- Foundation of a portable key cutting machine: it ties column, lower slide, covers and feet together.
- Datum: x from the middle, y backward, z up from the bench. Upper parts stand at z 35.
- Column foot: x ±52, y 82 to 104. M6 threads at x -40, 0, 40 and 4 mm dowels at x ±20, all at y 93.
- Slide bed: x -60 to 52, y -26 to 78. M5 screws at (2, 48), (-48, 48), (25, -12), (-50, -12); 4 mm dowels at (-23, 48), (-19, -12).
- The slide's motor hangs at x 20 to 60, y 27 to 69, down to z 17; its lead leaves backward. Below z 35 its drive plate takes x 52 to 66, y 21 to 78, down to z 16.5, and its pulley reaches out to x 86, down to z 30.
- M4 cover posts: (±46, -52), (±78, 96). M4 feet from below: (±68, -64), (±68, 98).
- M5 track posts: x ±85, z 29, y -60 and 88. Battery box, M4: y 112, z 25, x 0.
- Shell inside: x ±89, y -84 to 132, floor z 15.
- Loads: 40 N at the cutter, 169 mm above z 35; 180 N lifting through the column, at the grip of the swung-out handle, y 194.
- 1,500 a year.

Everything that has to stay aligned meets here, so this is one solid plate, milled from 6061 aluminium: 170 x 192 x 20 mm and about 1.5 kg. Steel would weigh nearly three times as much in a machine that is carried.

The motor hangs 18 mm below the top face, so a 72 x 61 mm notch runs in from the right edge. It stops 2 mm before the column, which keeps its whole foot on metal, on a strip 32 mm wide.

A 40 N push at the cutter tips the column about its 22 mm deep foot: 40 x 169 / 11 / 3 = 205 N on each M6 screw. Lifting loads them more, as the grip is 112 mm behind the foot's front edge: 180 x 112 / 11 / 3 = 611 N each, still far below the several thousand newtons with which a tightened M6 clamps. Their heads sink 7 mm into the underside and leave 13 mm of plate above them.

Reamed holes for 4 mm dowels, 8 mm deep, place column and bed, so the fitter aligns nothing. The threads for posts, feet and battery box are tapped straight into the plate, those of the tracks into its sides.

CAD program (CadQuery, mm):

```python
"""Base plate."""

import cadquery as cq

PITCH = {3: 0.5, 4: 0.7, 5: 0.8, 6: 1, 8: 1.25}
CLEAR = {3: 3.4, 4: 4.5, 5: 5.5, 6: 6.6}
COUNTERBORE = {3: 6.2, 4: 8, 5: 9.5, 6: 11}
PRESS = -0.02
LEAD_IN = 0.3
BED_DEPTH = 32
Z_BASE_DEPTH = 7
MOTOR_LENGTH = 40
MOTOR_SUNK = 8
MOTOR_ROOM = MOTOR_LENGTH - MOTOR_SUNK + 5
X_FACE, X_MIDDLE, X_SEAT = 52, 26, 67
Z_SEAT = 75
BASE_HALF, BASE_FRONT, BASE_BACK, BASE_LOW = 85, -80, 112, 15
BASE_TOP = X_SEAT - BED_DEPTH
COLUMN_FRONT, COLUMN_BACK = Z_SEAT + Z_BASE_DEPTH, 104
COLUMN_Y = (COLUMN_FRONT + COLUMN_BACK) / 2
COLUMN_SCREWS, COLUMN_DOWELS, COLUMN_SEAT = [-40, 0, 40], [-20, 20], BASE_LOW + 7
X_BED_SCREWS, X_BED_DOWELS = [(22, 50), (22, 100), (-38, 27), (-38, 102)], [(22, 75), (-38, 71)]
FEET = [(x, y) for x in (-68, 68) for y in (-64, 98)]
CAP_POSTS_FRONT = [(-46, -52), (46, -52)]
CAP_POSTS_BACK = [(-78, 96), (78, 96)]
POD_POSTS = [(-60, 29), (88, 29)]
LOWER_EAR = (0, 25)


def tap(part, face, spots, d, depth):
    """Blind threaded holes, with the tap drill running on below the thread."""
    pitch = PITCH[d]
    return (
        part.copyWorkplane(face)
        .pushPoints(spots).hole(d, depth)
        .pushPoints(spots).hole(round(d - pitch, 1), depth + 3 * pitch)
    )


def on_base(spots):
    return [(X_FACE - y, X_MIDDLE + x) for x, y in spots]


def swapped(spots):
    return [(b, a) for a, b in spots]


# each face's workplane looks out of the plate; YX, ZX and ZY read their spots swapped
top = cq.Workplane("XY", origin=(0, 0, BASE_TOP))
bottom = cq.Workplane("YX", origin=(0, 0, BASE_LOW))
back = cq.Workplane("ZX", origin=(0, BASE_BACK, 0))
left = cq.Workplane("ZY", origin=(-BASE_HALF, 0, 0))
right = cq.Workplane("YZ", origin=(BASE_HALF, 0, 0))

notch_x = X_FACE - MOTOR_ROOM - 2
notch = [(BASE_HALF, X_MIDDLE - 7), (notch_x, X_MIDDLE - 7), (notch_x, COLUMN_FRONT - 2), (BASE_HALF, COLUMN_FRONT - 2)]  # for the X motor and its lead
base = (
    cq.Workplane("XY", origin=(0, 0, BASE_LOW))
    .polyline([(-BASE_HALF, BASE_FRONT), (BASE_HALF, BASE_FRONT), *notch, (BASE_HALF, BASE_BACK), (-BASE_HALF, BASE_BACK)])
    .close()
    .extrude(BASE_TOP - BASE_LOW)
    .edges("|Z")
    .filter(lambda e: abs(e.Center().x - notch_x) < 0.1)
    .fillet(6)
)

base = (
    base.copyWorkplane(bottom)
    .pushPoints(swapped([(x, COLUMN_Y) for x in COLUMN_SCREWS]))
    .cboreHole(CLEAR[6], COUNTERBORE[6], COLUMN_SEAT - BASE_LOW)
)
dowel = 4 + PRESS
base = (
    base.copyWorkplane(top)
    .pushPoints([(x, COLUMN_Y) for x in COLUMN_DOWELS] + on_base(X_BED_DOWELS))
    .cskHole(dowel, dowel + 2 * LEAD_IN, 90, depth=8)
)
base = tap(base, top, on_base(X_BED_SCREWS), 5, 12)
base = tap(base, top, CAP_POSTS_FRONT + CAP_POSTS_BACK, 4, 10)
base = tap(base, bottom, swapped(FEET), 4, 9)
base = tap(base, back, swapped([LOWER_EAR]), 4, 9)
base = tap(base, left, swapped(POD_POSTS), 5, 10)
base = tap(base, right, POD_POSTS, 5, 10)

result = base
```
